A servo motor turns a robot's waist through this pinion, which meshes with a hardened 96-tooth spur wheel of module 2.5, 150 mm away. Measured from the motor's face, the shaft is 35 mm in diameter with a shoulder at 9 mm and its end at 58 mm, carries a 10 × 8 × 40 key sunk 5 mm, and has an M8 thread in its end for a 5 mm clamping washer of 43 mm diameter; the wheel's teeth lie from 44 to 62 mm, the way in is a 74 mm hole, and the room ends at 69 mm, or at 70 mm within a 48 mm circle about the shaft. It runs in grease at up to 4,200 rpm with 48 N m at the peak, reversing constantly, and 1,000 are needed a year.

The wheel and the distance fix the teeth: 2 × 150 / 2.5 − 96 = 24. At the peak they carry 48 N m / 30 mm = 1,600 N. Since the load reverses all day against a hardened wheel, I choose 16MnCr5, turned, hobbed and case-hardened, with the bore and then the tooth flanks ground afterwards to run true.

The teeth are 20 mm wide, so they overlap the wheel by 1 mm at each side. A 52 mm hub carries them out from the shaft's shoulder. It is smaller than the 53.75 mm root circle, so the hob runs out over it freely. Over the keyway's corners it still leaves about 4.6 mm of wall.

The whole is 54 mm long and ends 5 mm past the shaft. The washer therefore presses on the pinion and not on the shaft's end. The 65 mm tip circle passes the 74 mm hole.

The part in CadQuery (millimetres):

```python
"""J1 pinion, which turns the waist. z = 0 is the hub's end on the shaft's shoulder, 9 mm from the motor's face; Z points to the shaft's end."""

import cadquery as cq
import math

MODULE, TEETH = 2.5, 24
BACKLASH = 0.04  # of the module, off each tooth. The flanks are ground to this size after hardening
KEY_ROOF = 0.3  # DIN 6885: room over a key in its hub

start, end = 0, 54
span = (34, 54)  # where the teeth lie along Z
hub = 52
bore = 35
edge = 0.5  # the chamfer at the bore's ends
key_width, key_height, key_sunk = 10, 8, 5


def polar(r, angle):
    return r * math.cos(math.radians(angle)), r * math.sin(math.radians(angle))


def flank(module, teeth, steps=4):
    """An involute flank from root to tip: radius, and degrees from the tooth's middle."""
    pitch = module * teeth / 2
    base, root, tip = pitch * math.cos(math.radians(20)), pitch - 1.25 * module, pitch + module

    def involute(r):
        return math.sqrt((r / base) ** 2 - 1) - math.acos(base / r)

    radii = [base + (tip - base) * (k / steps) ** 1.5 for k in range(steps + 1)]
    points = [(r, math.degrees((math.pi / 2 - BACKLASH) / teeth + involute(pitch) - involute(r))) for r in radii]
    return [(root, points[0][1])] + points


def teeth(module, count, z):
    side, step = flank(module, count), 360 / count
    outline = cq.Workplane("XY", origin=(0, 0, z))
    for k in range(count):
        up, down = ([polar(r, k * step + hand * a) for r, a in side] for hand in (-1, 1))
        outline = outline.lineTo(*up[0]) if k else outline.moveTo(*up[0])
        outline = (
            outline.lineTo(*up[1])
            .threePointArc(up[2], up[3])
            .threePointArc(up[4], up[5])
            .lineTo(*down[5])
            .threePointArc(down[4], down[3])
            .threePointArc(down[2], down[1])
            .lineTo(*down[0])
        )
    return outline.close()


gear = (
    cq.Workplane("XY")
    .circle(hub / 2)
    .extrude(span[0])
    .union(teeth(MODULE, TEETH, span[0]).extrude(span[1] - span[0]))
)

r = bore / 2
inside = (
    cq.Workplane("XZ")
    .polyline([(0, start), (r + edge, start), (r, start + edge), (r, end - edge), (r + edge, end), (0, end)])
    .close()
    .revolve(360, (0, 0), (0, 1))
)

key_roof = bore / 2 - key_sunk + key_height + KEY_ROOF
keyway = cq.Workplane("XY").box(key_roof, key_width, end - start, centered=(False, True, False))

result = gear.cut(inside).cut(keyway)
```
